An upright wall near the front of a floor-cleaning robot carries electronics, sensors and the front of the top cover. Datum: floor on the centre line; x across, to the right as seen from the front, z up, y rearward from the wall's front face.

- Stands on a base plate, top at z 211.35. M6 screws go into a cleat behind it at x 0 and ±70, z 228, and into a shelf lip behind it at x ±186, z 426
- Holds a moulded collar with M5 at x ±84, on an underside at y 23, z 775 that falls 22° to the front
- In front: electronics box, M4 at x ±165, z 262 and 436; magnet posts, M5 at x ±95, z 232 and 468; camera block, M4 at x ±48, z 776
- Sensor cover: 5.5 mm screws from behind, x ±98, z 700
- Inside the box, through its floor: computer, drivers and converter, M4 at x -150, z 272 and 356; x -54, z 332 and 428; x 54 and 129, z 272; x 110 and 151, z 332. Circuit board, M3 at x 43.5 and 154.5, z 350.5 and 429.5
- Above the box: docking camera, M4 at x ±16, z 510; router, M4 at x -46, z 552 and x 46, z 608; front camera's bracket, M4 at x ±18, z 740
- Head camera's two brackets, behind the wall: M3 screws pass through from the front at x ±39, z 759
- Harness grommet 72 wide, 140 high, centred at z 337
- Each magnet post is pulled forward with 40 N
- Above the shelf, from z 456, a water tank stands 9 mm behind the wall: no nuts there. Its spill tray stands 4 mm behind and seals against the wall with foam at z 488 to 498, out to x ±190: no holes there
- Damp air; 3,000 a year

Nearly everything here hangs on small screws, and above the shelf there is no room for nuts, so the sheet itself must hold threads. 4.76 mm of S235 gives M5 almost six turns. One laser-cut and bent sheet, powder coated, does the job without welding.

The wall is 400 mm wide at the foot, where box and shelf need it, and narrows to 216 mm at z 690. Above that, two arms rise to the collar. Each ends in a 22 mm wide tab, bent 68° so that it lies flat against the 22° underside. The collar's screws go straight into these tabs. Two short ears between the arms reach z 783 and take the camera block's screws.

Screws that pass through into cleat and shelf have 6.6 mm holes, which take up the scatter of the bends. The harness opening is cut to the grommet's size.

The part in build123d (millimetres):

```python
"""Bulkhead. Its front face, y 0 in the brief, lies at y = -246 here."""

import math
from build123d import *

SUB = Mode.SUBTRACT
SIDES = (1, -1)
UP = (0, 0, 1)
RIGHT = (1, 0, 0)
LEFT = (-1, 0, 0)
REAR = (0, 1, 0)
FRONT = (0, -1, 0)
T1 = 1.52
T2 = 1.9
T3 = 3.04
T5 = 4.76
T6 = 6.35
BEND_R = {T1: 2, T2: 2, T3: 3.5, T5: 6, T6: 8}
CLEARANCE = {3: 3.4, 4: 4.5, 5: 5.5, 6: 6.6, 8: 9}
HEAD_TILT = 22
HEAD = Plane((0, 0, 881.6), RIGHT, (0, -math.sin(math.radians(HEAD_TILT)), math.cos(math.radians(HEAD_TILT))))
WALL = 3
APERTURE_Z = 510
GUTTER_FLOOR = -12
DOME_Z = 776
BASE_Z = 205
BASE_TOP = BASE_Z + T6
SHELF_Z = 450
SHELF_TOP = SHELF_Z + T6
SHELF_SCREW_Z = 426
BULKHEAD_FRONT = -246
MAST_Y = 262
BULKHEAD_Y, MAST_BACK = BULKHEAD_FRONT + T5, MAST_Y + T6
TRESTLE_SCREW_X = 236
CLEAT_SCREW_Z = 228
CLEAT_SCREWS = (-70, 0, 70)
CAMERA_SCREW_X = 18
CLIFF_ROOT = 729
HEAD_BRACKET_X = 39
HEAD_BRACKET_Z = 759
DOCKING_POST_X = 16
HARNESS_WAY = (72, 140, 10)
TANK_STRAP_Y = (20, 92)
BOX_HALF = 175
BOX_LOW = 252
BOX_HIGH = 446
BOX_Z = (BOX_LOW + BOX_HIGH) / 2
BOX_FLOOR = BULKHEAD_FRONT - T2
COMPUTER, WHEEL_DRIVER, BRUSH_DRIVER, CONVERTER = (-102, 392, 108, 84, 44), (-102, 302, 108, 72, 32), (82, 302, 68, 72, 32), (140, 302, 34, 72, 20)  # x, z, width, height, depth
ROUTER = (0, 580, 104, 68, 24)
UNIT_FOOT = 3
UNIT_NOTCH = 12
BOARD_AT = (99, 390)
BOARD = (120, 88)
BOARD_LIFT = 8
BOARD_EDGE = 4.5
MAGNET_X = 95
TIES = [(232, 80, 152, 55), (468, 60, 136, 45)]  # height, standoff, shell screws at x, panel screws at x


def both(half):
    """A whole outline from the half at u >= 0."""
    return [*half, *((-c[0], *c[1:]) for c in reversed(half) if c[0])]


def oblong(u, v, width, height, radius=0):
    return [(u + a * width / 2, v + b * height / 2, radius) for a, b in ((-1, -1), (1, -1), (1, 1), (-1, 1))]


def outline(corners, inset=0):
    """A closed wire of lines and arcs through the corners, moved in by inset."""
    points = [Vector(c[0], c[1]) for c in corners]
    hand = math.copysign(1, sum(a.cross(b).Z for a, b in zip(points, points[1:] + points[:1])))
    turns = []
    for k, corner in enumerate(corners):
        u, v = (points[k] - points[k - 1]).normalized(), (points[(k + 1) % len(points)] - points[k]).normalized()
        angle = math.atan2(u.cross(v).Z, u.dot(v))
        if abs(angle) > 1e-6:
            at = points[k] + Vector(UP).cross(u + v) * (hand * inset / (1 + u.dot(v)))
            radius = max(corner[2] - inset * hand * math.copysign(1, angle), 0.5) if corner[2:] and corner[2] else 0
            reach = radius * math.tan(abs(angle) / 2)
            turns.append((at - u * reach, u, at + v * reach))
    edges = []
    for (start, way, end), following in zip(turns, turns[1:] + turns[:1]):
        if (end - start).length > 1e-6:
            edges.append(Edge.make_tangent_arc(start, way, end))
        if (following[0] - end).length > 1e-6:
            edges.append(Edge.make_line(end, following[0]))
    return Wire(edges)


def profile(corners, inset=0):
    face = Face(outline(corners, inset))
    return face if face.normal_at().Z > 0 else -face


def across(axis, at):
    """The plane square to "x", "y" or "z" at that coordinate, or a given plane moved along its normal."""
    return axis.offset(at) if isinstance(axis, Plane) else {"x": Plane.YZ.offset(at), "y": Plane.XZ.offset(-at), "z": Plane.XY.offset(at)}[axis]


def prism(axis, corners, start, end, inset=0):
    a, b = across(axis, start), across(axis, end)
    return Solid.extrude(a * profile(corners, inset), b.origin - a.origin)


def peg(place, d, start, end, draft=0):
    """A round body on the z axis of a place, d across at start, widening toward end by the draft."""
    grown = d / 2 + abs(end - start) * math.tan(math.radians(draft))
    plane = Plane((0, 0, start), z_dir=(0, 0, end - start))
    return place * (Solid.make_cone(d / 2, grown, abs(end - start), plane) if draft else Solid.make_cylinder(d / 2, abs(end - start), plane))


def seat(x, y, z, way):
    """Where a screw's head bears; way points out of the head."""
    return Location(Plane((x, y, z), x_dir=REAR if way[0] else RIGHT, z_dir=way))


def holes(seats, d, depth=22):
    return [peg(place, d, 0.5, -depth) for place in seats]


def flange(plane, a, b, t, shape, angle=90):
    """A bend and its flange on the edge a to b of a sheet that lies on the plane, left of that edge. A positive angle folds up.
    shape: the flat length, or an outline (along the edge from a, from the end of the bend)."""
    a, b = plane.from_local_coords(a), plane.from_local_coords(b)
    run, length = (b - a).normalized(), (b - a).length
    out = run.cross(plane.z_dir)
    axis = Axis(a + plane.z_dir * (BEND_R[t] + t if angle > 0 else -BEND_R[t]), -run if angle > 0 else run)
    edge = Face(Wire.make_polygon([a, b, b + plane.z_dir * t, a + plane.z_dir * t]))
    corners = shape if isinstance(shape, list) else [(0, 0), (length, 0), (length, shape, t), (0, shape, t)]
    leaf = prism(Plane(a, run, run.cross(out)), corners, 0, -t)
    return [Solid.revolve(edge, abs(angle), axis), leaf.rotate(axis, abs(angle))]


def setback(t):
    """From the start of a square bend to the outer face of its flange."""
    return BEND_R[t] + t


def four(u, v):
    return [(a * u, b * v) for a in SIDES for b in SIDES]


ON_HEAD = Location(HEAD)
STANDOFF_SEATS = [seat(s * MAGNET_X, BULKHEAD_FRONT, tie[0], FRONT) for tie in TIES for s in SIDES]
BAND_SEATS = [seat(s * 98, BULKHEAD_Y, 700, REAR) for s in SIDES]
CLIFF_BRACKET_SEATS = [seat(s * CAMERA_SCREW_X, BULKHEAD_FRONT - T2, CLIFF_ROOT + 11, FRONT) for s in SIDES]
HEAD_BRACKET_SEATS = [seat(s * HEAD_BRACKET_X, BULKHEAD_FRONT, HEAD_BRACKET_Z, FRONT) for s in SIDES]
DOCKING_POSTS = [seat(s * DOCKING_POST_X, BULKHEAD_FRONT, APERTURE_Z, FRONT) for s in SIDES]
BLOCK_GRIP = 14
BLOCK_SEATS = [seat(s * 48, BULKHEAD_FRONT - BLOCK_GRIP, DOME_Z, FRONT) for s in SIDES]
COLLAR_SEATS = [seat(s * x, v, GUTTER_FLOOR, UP) for x, v in ((84, -247), (208, 30)) for s in SIDES]  # in HEAD, the collar's tilted plane
FACING = Plane((0, 0, 0), LEFT, REAR)  # upright sheets across the robot lie on this, moved along y
BULKHEAD_SEATS = [seat(x, BULKHEAD_FRONT, CLEAT_SCREW_Z, FRONT) for x in CLEAT_SCREWS]
SHELF_SEATS = [place for s in SIDES for place in (seat(s * 186, BULKHEAD_FRONT, SHELF_SCREW_Z, FRONT), seat(s * 70, MAST_BACK, SHELF_SCREW_Z, REAR),
                                                 seat(s * TRESTLE_SCREW_X, -TANK_STRAP_Y[1], SHELF_TOP, UP))]
BOX_POSTS = [seat(x, BOX_FLOOR, BOX_Z + z, FRONT) for x, z in four(BOX_HALF - 10, (BOX_HIGH - BOX_LOW) / 2 - 10)]
BOARD_HOLES = four(BOARD[0] / 2 - BOARD_EDGE, BOARD[1] / 2 - BOARD_EDGE)
ON_BOARD = seat(BOARD_AT[0], BOX_FLOOR - BOARD_LIFT, BOARD_AT[1], FRONT)
BOARD_POSTS = [ON_BOARD * Pos(x, y, -BOARD_LIFT) for x, y in BOARD_HOLES]
HARNESS_OPENING = seat(0, BOX_FLOOR, BOX_Z - 12, FRONT)


def opening(place, way):
    return place * prism("z", oblong(0, 0, *way), 1, -10)


def unit_feet(width, length):
    """A cased unit is screwed down at two opposite corners."""
    return [(s * (width - UNIT_NOTCH) / 2, s * (length - UNIT_NOTCH) / 2) for s in SIDES]


def in_box(unit, y=BOX_FLOOR):
    return seat(unit[0], y, unit[1], FRONT)


BOX_UNIT_SEATS = [in_box(unit) * Pos(x, y, UNIT_FOOT) for unit in (COMPUTER, WHEEL_DRIVER, BRUSH_DRIVER, CONVERTER) for x, y in unit_feet(*unit[2:4])]
ROUTER_SEATS = [in_box(ROUTER, BULKHEAD_FRONT) * Pos(x, y, UNIT_FOOT) for x, y in unit_feet(*ROUTER[2:4])]


def below_collar(y, t):
    """The height of a bend, with its axis at y, that lays a tab against the collar's underside."""
    slant = math.radians(HEAD_TILT)
    return HEAD.origin.Z + (GUTTER_FLOOR - WALL - setback(t) + y * math.sin(slant)) / math.cos(slant)


plane, top = FACING.offset(BULKHEAD_FRONT), below_collar(BULKHEAD_Y + BEND_R[T5], T5)
half = [(0, BASE_TOP), (200, BASE_TOP), (200, 450, 30), (168, 600, 60), (108, 690, 20), (108, 712, 8), (94, 735, 20), (94, top), (72, top), (72, 748, 3), (59, 748, 3), (59, 783, 5),
        (45, 783, 3), (33, 768, 5), (33, 748, 5), (0, 748)]
with BuildPart() as bulkhead:
    add(prism(plane, both(half), 0, T5))
    for s in SIDES:
        add(flange(plane, *[(s * 94, top), (s * 72, top)][::s], T5, 24, 90 - HEAD_TILT))
    add(opening(HARNESS_OPENING, HARNESS_WAY), mode=SUB)
    add(holes(BULKHEAD_SEATS + SHELF_SEATS[::3] + BAND_SEATS, CLEARANCE[6]) + holes(HEAD_BRACKET_SEATS, CLEARANCE[3]), mode=SUB)
    add(holes(STANDOFF_SEATS, 5) + holes([ON_HEAD * place for place in COLLAR_SEATS[:2]], 5, 9), mode=SUB)
    add(holes(BOX_POSTS + BOX_UNIT_SEATS + ROUTER_SEATS + BLOCK_SEATS + CLIFF_BRACKET_SEATS + DOCKING_POSTS, 4, 19) + holes(BOARD_POSTS, 3), mode=SUB)

result = bulkhead.part
```
